A holding brake in a servo motor grips a friction disc, and this hub ties the disc to the shaft while letting it slide. Taking the hub's front end as zero, the shaft has a ground seat of 22.03 mm from 0 to 16 between a shoulder and a circlip, with a key 6 mm wide and 14 long whose top lies 13.5 mm from the axis; the disc, 4 mm thick, has a hexagon hole 32.1 mm across flats, runs from 6.1 to 10.1 and is pushed on from the rear during assembly. The brake holds 6.5 N m, its fixed parts leave a 42 mm bore round the hub, and 4,000 hubs are needed a year.

The disc's hole settles the outside: a hexagon 32 mm across flats, with 0.05 mm of play at each flat. Drawn hexagon bar in C45 has that form already, so the hub is sawn off, faced, bored and broached, with no milling. Its corners measure 37 mm and pass the 42 mm bore.

The bore is 22 mm, a press fit of 0.03 mm on the seat. Hub and shaft then have no play between them, and only the disc can rattle. If the press fit slipped, the key would take 6.5 / 0.011 = 590 N on about 20 mm², or 30 MPa. The keyway goes right through, as a broach needs, and clears the key's top by 0.3 mm.

The length of 16 mm fills the seat from shoulder to circlip. Both ends have a 30 degree bevel, which leads the disc on.

CAD program (CadQuery, mm):

```python
"""Brake hub."""

from math import cos, radians, tan
import cadquery as cq

LEAD_IN = 0.5
BRAKE_HUB_AF, BRAKE_HUB_AT, BRAKE_HUB_L = 32, 200, 16
BRAKE_SEAT_D = 22
BRAKE_KEY = (6, 14, 3.5, BRAKE_SEAT_D, BRAKE_HUB_AT + BRAKE_HUB_L / 2)


def lean(depth, angle):
    """What a drafted wall gains over its depth."""
    return depth * tan(radians(angle))


def hub_bore_profile(diameter, length):
    r = diameter / 2
    return [(r + LEAD_IN, length), (r, length - LEAD_IN), (r, LEAD_IN), (r + LEAD_IN, 0)]


def keyway_top(key):
    """From the axis to the floor of a hub's keyway."""
    width, _, depth, seat, _ = key
    return seat / 2 - depth + width + 0.3


flat, corner = BRAKE_HUB_AF / 2 - LEAD_IN, BRAKE_HUB_AF / 2 + 3
bevel = lean(corner - flat, 30)

turned = (
    cq.Workplane("XZ")
    .polyline([*hub_bore_profile(BRAKE_SEAT_D, BRAKE_HUB_L), (flat, 0), (corner, bevel),
               (corner, BRAKE_HUB_L - bevel), (flat, BRAKE_HUB_L)])
    .close()
    .revolve(360, (0, 0, 0), (0, 1, 0))
)
keyway = cq.Workplane("XY").box(keyway_top(BRAKE_KEY), BRAKE_KEY[0], BRAKE_HUB_L, centered=(False, True, False))

hub = (
    cq.Workplane("XY")
    .polygon(6, BRAKE_HUB_AF / cos(radians(30)))
    .extrude(BRAKE_HUB_L)
    .intersect(turned)
    .cut(keyway)
)

result = hub
```
